Each fork of a pallet truck is a steel channel, open below, 190 mm wide and 55 deep outside, folded from 4.76 mm plate with an 8.5 mm inside radius, and welded at its root to the front of the carriage beam. It must carry 3.5 kN·m at its root, which the channel alone can't, so each flank gets a stiffener inside, from the root to the start of the tapered nose 830 mm ahead, where the nose's side plate is welded on. A fixed leg 127 mm wide lies in the middle of the channel when the fork is down and must not be touched; 480 stiffeners are needed a year.

The channel alone has a section modulus of about 7,900 mm³. At 3.5 kN·m that means some 445 MPa, beyond the yield of S355. The missing steel should lie low, far from the channel's top plate, and beside the leg.

Flat bar does that with one saw cut. I take a 19 x 41.3 mm section, stood on edge and flush with the flank's lower rim. Two of them raise the fork's modulus to about 30,000 mm³ and bring the stress down to about 118 MPa. The bar's top ends just below the bend, so it lies flat on the flank without a chamfer. Between the two bars 142 mm remain, 7.7 mm clear on each side of the leg.

At 830 mm long, the bar also backs the seam where the nose is welded on. It needs no holes and no machining, but its root end, drawn square, must get a welding bevel on the side toward the leg. There the bar is welded right through to the carriage beam; the load presses its end against the beam, but without that weld a gap of a few tenths of a millimetre would leave the channel alone at the root, back at some 445 MPa. S355 matches the channel and welds to it readily.

The part in CadQuery (millimetres):

```python
"""Fork bar. Stiffens a fork's flank from inside, and backs the seam to its nose"""

import cadquery as cq

FORK_SEAM = 830
FORK_BAR = (19.05, 41.275)

result = cq.Workplane("XY").box(FORK_SEAM, *FORK_BAR, centered=(False, True, False))
```
